This cam times a toy car's somersault: once a turn it pushes one slide forward to swing an arm, then another backward to lift the roof.

Datum: shaft centre and the cam's mid plane, seen from the near side, x forward. The cam turns anticlockwise at 8.4 rpm on a 3.5 mm steel shaft. Both followers are 5 mm round, of PA6 (the forward one glass-filled), and rest 8.8 mm from the centre: the forward one at -34.6 degrees, the backward one at 127.3. They move along x only and need 15.6 and 17 mm. The forward one resists with 44 N early in its stroke, and less later.

Drive comes from a PA6 gear whose face lies 2 mm to the near side. It has two crossed grooves, 3.1 mm wide at the mouth, 1.1 deep, with 45 degree flanks, in a 12 mm boss. A spring of 9.5 mm outside diameter presses from the far side with 37 N. The drive must slip at 0.3 to 0.4 N m. Greased; 200,000 a year.

Both followers and the gear are PA6, so the cam is acetal, which slides well on it. It is a flat injection moulding 4 mm thick.

The base circle has a radius of 6 mm and leaves the resting followers 0.3 mm free. From there a spiral climbs toward 21.5 mm over 115 degrees. Its radius grows by a constant share, 0.64 per radian, so it rises slowly at first, when the load is 44 N, and faster as the load falls. A straight flank drops back over 62 degrees, so that one slide can return before the other is far out. The tip is rounded to 1 mm, which leaves a radius of 20.9 mm; more rounding would cost stroke.

Four face teeth, 1 mm high with 45 degree flanks, sit in the gear's grooves. When they ride out, the spring has risen to about 47 N, and 47 × 5.7 mm × 1.35 gives 0.36 N m. The bore is 3.7 mm, so the cam can turn and slide on its shaft as it slips.

CAD program (FreeCAD, mm):

```python
"""Cam. A snail: a spiral of even slope up to the tip, and a straight flank down. It rides on the steel shaft."""

from math import cos, radians, sin
import FreeCAD as App
import Part
from FreeCAD import Vector


def polar(origin, radius, angle):
    return origin + Vector(radius * cos(radians(angle)), radius * sin(radians(angle)), 0)


CAM_SHAFT_D = 3.5
RUN = 0.2
CAM_BASE, CAM_TIP, CAM_RISE, CAM_FALL, CAM_REST = 6, 21.5, 115, 62, 198  # radii, then angles
CAM_W = 4
CLUTCH_RELIEF = 6.3


def clutch_teeth(face, length, height):
    """Four face teeth with flanks of 45 degrees."""
    foot, top = height + 0.55, face + height
    section = [(-foot, face), (foot, face), (foot + face - top, top), (top - face - foot, top)]
    points = [Vector(-length / 2, y, z) for y, z in section]
    bar_x = Part.Face(Part.makePolygon(points + points[:1])).extrude(Vector(length, 0, 0))
    bar_y = bar_x.rotated(Vector(0, 0, 0), Vector(0, 0, 1), 90)
    return bar_x.fuse(bar_y)


center = Vector(0, 0, -CAM_W / 2)
spiral = [polar(center, CAM_BASE * (CAM_TIP / CAM_BASE) ** (k / 8), CAM_REST + CAM_RISE * (1 - k / 8)) for k in range(9)]
heel = polar(center, CAM_BASE, CAM_REST - CAM_FALL)
curve = Part.BSplineCurve()
curve.interpolate(spiral)
outline = Part.Wire([
    curve.toShape(),
    Part.LineSegment(spiral[-1], heel).toShape(),
    Part.Arc(heel, polar(center, -CAM_BASE, CAM_REST), spiral[0]).toShape(),
])
snail = Part.Face(outline).extrude(Vector(0, 0, CAM_W))
tip_edge = min(snail.Edges, key=lambda edge: edge.CenterOfMass.x)
snail = snail.makeFillet(1, [tip_edge])

relief = Part.makeCylinder(CLUTCH_RELIEF / 2, CAM_W / 2, Vector(0, 0, CAM_W / 2))
teeth = clutch_teeth(CAM_W / 2, 11.4, 1).cut(relief)
bore = Part.makeCylinder((CAM_SHAFT_D + RUN) / 2, 2 * CAM_W, Vector(0, 0, -CAM_W))
cam = snail.fuse(teeth).cut(bore).removeSplitter()

result = cam
Part.show(result)
```
